One side of the machine has a control cabinet hanging inside it, and the cover there has to fit round it. The cabinet is 600 wide and 300 high, centred at y = 905 from the front of the base and 777 above the floor. Its door stands outside the cover. Two hinge brackets, 40 mm high and centred 100 mm above and below the middle, stick out 27 mm past its front end.

The cover screws to M4 threads at y = 470 and 1220, heights 622 and 947, in the frame's outer face. Each screw goes through a loose spacer, 10 mm across and 13.5 mm long, which stands between the frame and the cover's sheet and keeps the screw from dishing it. It may fill y 450 to 1250 and heights 600 to 975, and stand 20 mm proud. An electrician must be able to take it off with the cabinet and its shut door in place. Six a year.

Taking the cover off over a shut door settles the opening: it has to pass the door and the hinge brackets in a straight pull. I cut a window of 604 x 304 mm, 2 mm clear all round, and run two 44 mm high notches out of its front edge, 2 mm past the brackets.

That leaves little sheet. Below the window there are 20 mm, above it 33, and at the rear 28. A flat frame so thin would bend in the hand, so all four outer edges are folded back 15 mm and act as small angles round the opening.

The outside is 780 x 357 mm in 1.5 mm DC01, laser cut with its window and screw holes in one go, folded, then powder coated. The rear screws at y = 1220 fall in the strip beside the window, which ends at 1207.

The part in CadQuery (millimetres):

```python
"""Cabinet panel. The upper panel on the left, with a window for the cabinet and its hinges.
Origin: in the middle of the cover, on the frame's outer face (y = 845, height 783.5 in the brief).
Here x points out of the machine, and y toward its front, against the brief's y."""

import math

import cadquery as cq

CLEAR = {3: 3.4, 4: 4.5, 5: 5.5, 6: 6.6, 8: 9, 10: 11}
LENGTH = 1250
STEP = 450
TUBE = 40
HALF = TUBE / 2
POST_Y = STEP + HALF
REAR_Y = LENGTH - HALF
WALL_M = 4
PANEL_T = 1.5
PAN_DEPTH = 15
PANEL_INSET = 10
HIGH_HOLES_Z = (622, 947)
HIGH_PANEL_Z = (605, 962)
PAN_LAP = 15
HIGH_PAN_HOLES_Y = (POST_Y, REAR_Y - PANEL_INSET)
CABINET_AT = (-308, 905, 777)
CABINET_W = 600
CABINET_H = 300
CABINET_HINGE = (307, -160)
CABINET_HINGE_Z = 100


def mid(span):
    return sum(span) / 2


def size(span):
    return span[1] - span[0]


def less(values, datum):
    return [v - datum for v in values]


def flange(plane, edge, t, r, height, width):
    """A square flange, bent back to x = 0 from the sheet's edge at that distance from the middle."""
    outer = t + r
    bend = height - outer
    s = math.sqrt(0.5)
    return (
        cq.Workplane(plane)
        .moveTo(height, edge)
        .threePointArc((bend + outer * s, edge + outer * s), (bend, edge + outer))
        .lineTo(0, edge + outer)
        .lineTo(0, edge + r)
        .lineTo(bend, edge + r)
        .threePointArc((bend + r * s, edge + r * s), (bend + r, edge))
        .close()
        .extrude(width / 2, both=True)
    )


def pan(ys, span, heights):
    """A side panel with four returned edges, which stand on x = 0."""
    width = size(ys) + 2 * PAN_LAP - 4 * PANEL_T
    height = size(span) - 4 * PANEL_T
    face = cq.Workplane("YZ", origin=(PAN_DEPTH - PANEL_T, 0, 0)).rect(width, height).extrude(PANEL_T)
    side = flange("XY", width / 2, PANEL_T, PANEL_T, PAN_DEPTH, height)
    top = flange("XZ", height / 2, PANEL_T, PANEL_T, PAN_DEPTH, width)
    holes = (
        cq.Workplane("YZ")
        .pushPoints([(y, z) for y in less(ys, mid(ys)) for z in less(heights, mid(span))])
        .circle(CLEAR[WALL_M] / 2)
        .extrude(PAN_DEPTH)
    )
    return (
        face.union(side)
        .union(side.mirror("XZ"))
        .union(top)
        .union(top.mirror("XY"))
        .cut(holes)
    )


y, z = mid(HIGH_PAN_HOLES_Y) - CABINET_AT[1], CABINET_AT[2] - mid(HIGH_PANEL_Z)
window = cq.Workplane("YZ", origin=(0, y, z)).rect(CABINET_W + 4, CABINET_H + 4).extrude(PAN_DEPTH)
hinge_length = CABINET_HINGE[0] + 22
hinges = (
    cq.Workplane("YZ", origin=(0, y, z))
    .pushPoints([(hinge_length / 2, level) for level in (CABINET_HINGE_Z, -CABINET_HINGE_Z)])
    .rect(hinge_length, 44)
    .extrude(PAN_DEPTH)
)

result = pan(HIGH_PAN_HOLES_Y, HIGH_PANEL_Z, HIGH_HOLES_Z).cut(window).cut(hinges)
```
